A washing drone needs a cover over its front electronics, to shed spray and sun from -10 to 50 °C. Datum: aircraft centre, at the height of the arm axes; y is forward.

- Boards and leads reach 72 mm up. The base plate below reaches 168 mm to each side at y 236, 207 mm at y 337, and y 394 in front. Between the rails its back edge is at y 193. Its underside lies at height -22.
- Four M3 fixing points at height 0: two facing sideways at (±173.5, 212), two facing forward at (±97, 399.5). Their faces lean inward by 3°.
- Two 41.3 mm square arm tubes leave at the sides. Their axes pass (±292, 384.5) and sweep 8° forward.
- A 54 mm round sleeve leaves in front, on the centre line.
- Two 41.3 mm square rails enter from behind at x = ±147.
- The cover lifts off upward for service and carries no load.
- 100 a year.

Sun and spray point to ASA, which weathers well without paint. At 100 a year, vacuum forming needs only one simple tool. I form into a cavity, so the outside takes the tool's gloss.

The wall is drawn as an even 1.25 mm, but forming makes that a mean. The formed surface is about 2.1 times the opening, so it takes about 2.6 mm of sheet, and the roof's corners, which the sheet reaches last, come out thinner than 1.25 mm. All sides lean 3° to release, which also matches the fixing faces. Edges are rounded by 6 mm, and the crowned roof rises to 93 mm to clear the leads and run water off. The front has a panel raised by 3 mm. It runs out at the rim, so it doesn't lock in the tool.

Openings for arms and sleeve are routed afterwards with 1.5 mm of clearance at each side. They run down to the rim, so the cover lifts straight off.

The screw holes are 4.5 mm for M3. Between the front screws, 194 mm apart, ASA grows about 0.4 mm more than aluminium over 30 K, and the holes allow that.

The part in build123d (millimetres):

```python
"""Front canopy. Here the nose points to -y; z = 0 is the height of the arm axes."""

import math
from collections import namedtuple
from build123d import *

X, Y, Z = Vector(1, 0, 0), Vector(0, 1, 0), Vector(0, 0, 1)
BOTH = (-1, 1)
FRONT, REAR = BOTH
CUT = Mode.SUBTRACT
BOX = 41.275
PITCH = {3: 0.5, 4: 0.7, 5: 0.8, 6: 1, 6.35: 25.4 / 36, 10: 1, 14: 1.5, 16: 1.5, 49: 1.5}
CLEAR = {3: 3.4, 4: 4.5, 5: 5.5, 6: 6.6}
ARM_Z = 548
Bore = namedtuple("Bore", "at way d depth tapped blind sunk", defaults=(False, False, 0))


def drill(bores):
    """Holes from a table. A blind thread has the tap drill's run-out under it."""
    run_outs = [b._replace(d=b.d - PITCH[b.d], depth=b.depth + 2 * PITCH[b.d]) for b in bores if b.tapped and b.blind]
    countersinks = [Solid.make_cone(b.sunk / 2, 0, b.sunk / 2, Plane(b.at, z_dir=b.way)) for b in bores if b.sunk]
    add([Solid.make_cylinder(b.d / 2, b.depth, Plane(b.at, z_dir=b.way)) for b in [*bores, *run_outs]] + countersinks, mode=CUT)


def slab(outline, z, thickness, corner=0, mode=Mode.ADD, plane=Plane.XY):
    with BuildSketch(plane.offset(z)) as plan:
        Polygon(*outline, align=None)
        if corner:
            fillet(plan.vertices(), corner)
    extrude(plan.sketch, thickness, dir=plane.z_dir, mode=mode)


def both_sides(half):
    """A closed outline from its half on +x."""
    return [*half, *[(-x, y) for x, y in reversed(half)]]


def point(place, *at):
    return (place * Location(at)).position


SIDE_X, SIDE_Y, END_Y = 900, 470, 880  # rotor axes
FRONT_SWEEP, REAR_SWEEP = 8, 9
SIDE_SWING, END_SWING = 98, 90  # fold angles
Build = namedtuple("Build", "name fold stub bolts swing spigot")
FRONT_ARM = Build("Front", 581, 220, (12, 46, 80), SIDE_SWING, 48)
REAR_ARM = FRONT_ARM._replace(name="Rear", fold=637, stub=166)
END_ARM = Build("End", 452, 111, (12, 38, 66), END_SWING, 40)


class Arm(namedtuple("Arm", "name kind x y angle folds hand blades")):
    """folds and hand: +1 is anticlockwise from above. blades: where the propeller points."""

    @property
    def pod(self):
        return Pos(self.x, self.y, ARM_Z) * Rot(Z=self.angle)

    @property
    def joint(self):
        return self.pod * Pos(X=-self.kind.fold)

    @property
    def fork(self):
        return self.joint * Rot(X=90 - 90 * self.folds)

    @property
    def stub(self):
        return self.joint * Pos(X=-FORK_SHOULDER)

    @property
    def rotor(self):
        return Pos(self.x, self.y, ARM_Z) * Rot(Z=self.blades)


ARMS = [
    Arm("nose", END_ARM, 0, -END_Y, -90, -1, 1, 181),
    Arm("front left", FRONT_ARM, SIDE_X, -SIDE_Y, -FRONT_SWEEP, 1, -1, 77),
    Arm("rear left", REAR_ARM, SIDE_X, SIDE_Y, REAR_SWEEP, -1, 1, 99),
    Arm("tail", END_ARM, 0, END_Y, 90, -1, -1, 182),
    Arm("rear right", REAR_ARM, -SIDE_X, SIDE_Y, 180 - REAR_SWEEP, 1, 1, 48),
    Arm("front right", FRONT_ARM, -SIDE_X, -SIDE_Y, 180 + FRONT_SWEEP, -1, -1, 109),
]
FORK_SHOULDER = 33
SLEEVE_R = 27
RAIL_X = 147
RAIL_IN = RAIL_X - BOX / 2
CANOPY_T, CANOPY_RIM, CANOPY_DRAFT, CANOPY_CORNER, CANOPY_EDGE, EAVES_X = 1.25, -24, 3, 14, 6, 270
Canopy = namedtuple("Canopy", "end plan roof side_notch screws")
CANOPIES = {
    FRONT: Canopy(FRONT, [(176, -188), (176, -234), (216, -338), (178, -382), (126, -402)],
                  [(-180, 83, 105, 77, 32), (-245, 93, 108, 85, 8), (-330, 84, 112, 74, 16), (-412, 60, 118, 51, 10)],
                  (BOX + 3, BOX / 2 + 3), [((176, -212), X), ((97, -402), -Y)]),
    REAR: Canopy(REAR, [(176, 238), (176, 276), (252, 314), (216, 398), (140, 408)],
                 [(230, 89, 135, 74, 22), (300, 85, 135, 72, 29), (365, 72, 126, 60, 22), (416, 56, 116, 46, 12)],
                 (2 * SLEEVE_R + 3, SLEEVE_R + 1.5), [((176, 261), X), ((97, 408), Y)]),
}
PANEL_HALF, PANEL_TOP, PANEL_STEP = 74, 46, 3  # the nose panel is raised, so that it leaves the tool
CANOPY_SCREW_Z = 0
END_NOTCH = 2 * SLEEVE_R + 3
RAIL_NOTCH = (RAIL_IN - 2, 13, BOX / 2 + 1)  # from x, depth, top


def canopy_form(end, inset, below=0):
    """The canopy's solid form, inset from its outer face and carried on below its rim."""
    canopy, lean = CANOPIES[end], math.tan(math.radians(CANOPY_DRAFT))
    rim = CANOPY_RIM - below
    with BuildPart() as form:
        for z in (rim, 110):
            with BuildSketch(Plane.XY.offset(z)) as plan:
                Polygon(*both_sides(canopy.plan)[::end], align=None)
                offset(amount=-inset - (z - CANOPY_RIM) * lean, kind=Kind.INTERSECTION)
                waist = plan.vertices().sort_by(lambda v: math.dist((abs(v.X), v.Y), canopy.plan[1]))
                fillet(waist[2:], CANOPY_CORNER - inset)
                fillet([plan.vertices().sort_by_distance(v)[0] for v in waist[:2]], CANOPY_CORNER + inset)
        loft(ruled=True)
        for y, crown, crease_x, crease_z, eaves in canopy.roof:
            with BuildSketch(Plane.XZ.offset(-y)) as row:
                with BuildLine():
                    ThreePointArc((-crease_x, crease_z - inset), (0, crown - inset), (crease_x, crease_z - inset))
                    Polyline(*both_sides([(crease_x, crease_z - inset), (EAVES_X, eaves - 1.1 * inset), (EAVES_X, rim - 10)]))
                make_face()
                fillet(row.vertices().group_by(Axis.Y)[-1], 30 - inset)
        loft(mode=Mode.INTERSECT)
        walls = [f for f in form.faces() if abs(f.normal_at().Z) < 0.2]
        fillet([e for f in walls for e in f.edges() if min(v.Z for v in e.vertices()) > 0], CANOPY_EDGE - inset)
        if end == FRONT:
            wall = Plane((0, canopy.plan[-1][1], CANOPY_RIM), X, (0, -1, lean))
            for depth in (-2, PANEL_STEP):
                bevel = 1.5 * depth + 0.3 * inset
                with BuildSketch(wall.offset(depth - inset)):
                    RectangleRounded(2 * (PANEL_HALF - bevel), 2 * (PANEL_TOP - CANOPY_RIM - bevel), 10 - bevel)
            loft(ruled=True)
            split(bisect_by=Plane.XY.offset(rim))
    return form.part


def canopy_screws(end):
    """Where each screw's head lies on the canopy, and the way out."""
    lean = math.tan(math.radians(CANOPY_DRAFT))
    spots = [(Vector(side * x, y, CANOPY_RIM), Vector(side * out.X, out.Y)) for (x, y), out in CANOPIES[end].screws for side in BOTH]
    return [(rim + (Z - out * lean) * (CANOPY_SCREW_Z - CANOPY_RIM), (out + Z * lean).normalized()) for rim, out in spots]


def canopy_notches(end):
    """Outline in plan and top of each notch for a side arm or a rail."""
    width, top = CANOPIES[end].side_notch
    arms = [arm for arm in ARMS if arm.x and arm.y * end > 0]
    notches = [([tuple(point(arm.pod, x, y, 0))[:2] for y, x in both_sides([(width / 2, -640), (width / 2, -760)])], top) for arm in arms]
    x, depth, top = RAIL_NOTCH
    y = CANOPIES[end].plan[0][1]
    return notches + [([(side * a, y + end * b) for a, b in ((x, -10), (x + 65, -10), (x + 65, depth), (x, depth))], top) for side in BOTH]


end = FRONT

with BuildPart() as canopy:
    add(canopy_form(end, 0))
    add(canopy_form(end, CANOPY_T, 5), mode=CUT)
    for outline, top in canopy_notches(end):
        slab(outline, CANOPY_RIM, top - CANOPY_RIM, mode=CUT)
    with BuildSketch(Plane.XZ.offset(-CANOPIES[end].plan[-1][1])):
        SlotCenterPoint((0, -END_NOTCH), (0, 0), END_NOTCH)
    extrude(amount=12, both=True, mode=CUT)
    drill([Bore(at + out, -out, CLEAR[4], CANOPY_T + 2) for at, out in canopy_screws(end)])

result = canopy.part
```
